This wheel drives a robot's carriage along a fixed toothed belt, HTD 8M, 25 wide. It sits on a reducer shaft of 20 mm diameter with a 6 mm key 25 long; measured from the reducer's face, the shaft's shoulder is at 4, its end at 40 with an M6 thread for a 28 mm washer, and the belt's middle at 26. The shaft gives 20.4 N m continuously, three times that at peak, and 333 rpm; the belt needs 500 N and 1.4 m/s, two flanged rollers close by keep it in line, the mounting plate leaves a 38 mm hole over the first 10 mm and a 92 mm pocket beyond, a guide rail runs past with its top 40 from the reducer's face and its side 26 from the shaft's axis, and 400 are built a year.

Force and speed fix the size. For 500 N from 20.4 N m the pitch radius may be 40.8 mm at most; for 1.4 m/s at 333 rpm it must be at least 40.1 mm. With 8 mm pitch, 32 teeth give 40.7 mm.

It is turned from 6061, broached for the key and grooved on a mill. Aluminium keeps the inertia low, and the key allows it: at 61 N m peak it presses the hub with about 130 MPa, half the alloy's yield strength.

The toothed rim is 26 wide, centred on the belt. It ends 39 mm from the reducer's face and so turns 1 mm clear of the guide rail, which leaves no room for a wider one. It has no flanges, because the rollers guide the belt, and so the grooves can be milled straight through. A 34 mm hub passes the plate's hole with 2 mm all round and rests on the shaft's shoulder. At the other end it stands 1 mm past the shaft, so that the washer clamps the hub and not the shaft.

CAD program (CadQuery, mm):

```python
"""Traverse pulley. z = 0 is the reducer's face, and the shaft points toward -z."""

import math
import cadquery as cq

LEAD_IN = 0.5
REDUCER = {80: (100, 60, 70, 6, 20, 40, 6, 25, 6), 60: (71, 40, 52, 5, 14, 35, 5, 22, 5)}
SHAFT_COLLAR = 4
BELT_PITCH = 8
PITCH_LINE = 0.686
TRAVERSE_TEETH = 32
GROOVE_W = 5.4
GROOVE_DEPTH = 3.5
BELT_OFFSET, PULLEY_W, PULLEY_HUB_D = 26, 26, 34  # from the reducer's face to the belt's middle


def turned(profile):
    """A profile (radius, z) revolved about Z."""
    return cq.Workplane("XZ").polyline(profile).close().revolve(360, (0, 0, 0), (0, 1, 0))


def pulley_radius(teeth):
    return teeth * BELT_PITCH / math.tau - PITCH_LINE


def keyed_bore(size, z):
    """Bore H7 and keyway to DIN 6885 for a reducer's shaft."""
    shaft, _, key = REDUCER[size][4:7]
    r, c = shaft / 2, LEAD_IN
    bore = turned([(0, z[0]), (r + c, z[0]), (r, z[0] + c), (r, z[1] - c), (r + c, z[1]), (0, z[1])])
    keyway = cq.Workplane("XY", origin=(0, 0, z[0])).box(
        keyway_top(size), key, z[1] - z[0], centered=(False, True, False)
    )
    return bore.union(keyway)


def keyway_top(size):
    return REDUCER[size][4] / 2 + REDUCER[size][6] / 2 - 0.2


teeth = TRAVERSE_TEETH

r, hub, c = pulley_radius(teeth), PULLEY_HUB_D / 2, LEAD_IN
near, far, end = PULLEY_W / 2 - BELT_OFFSET, -PULLEY_W / 2 - BELT_OFFSET, -REDUCER[80][5] - 1

grooves = (
    cq.Workplane("XY", origin=(0, 0, far))
    .polarArray(r, 0, 360, teeth)
    .slot2D(2 * GROOVE_DEPTH, GROOVE_W)
    .extrude(PULLEY_W)
)
pulley = (
    turned([(0, -SHAFT_COLLAR), (hub - c, -SHAFT_COLLAR), (hub, -SHAFT_COLLAR - c), (hub, near), (r, near), (r, far), (hub, far), (hub, end), (0, end)])
    .cut(keyed_bore(80, (end, -SHAFT_COLLAR)))
    .cut(grooves)
)

result = pulley
```
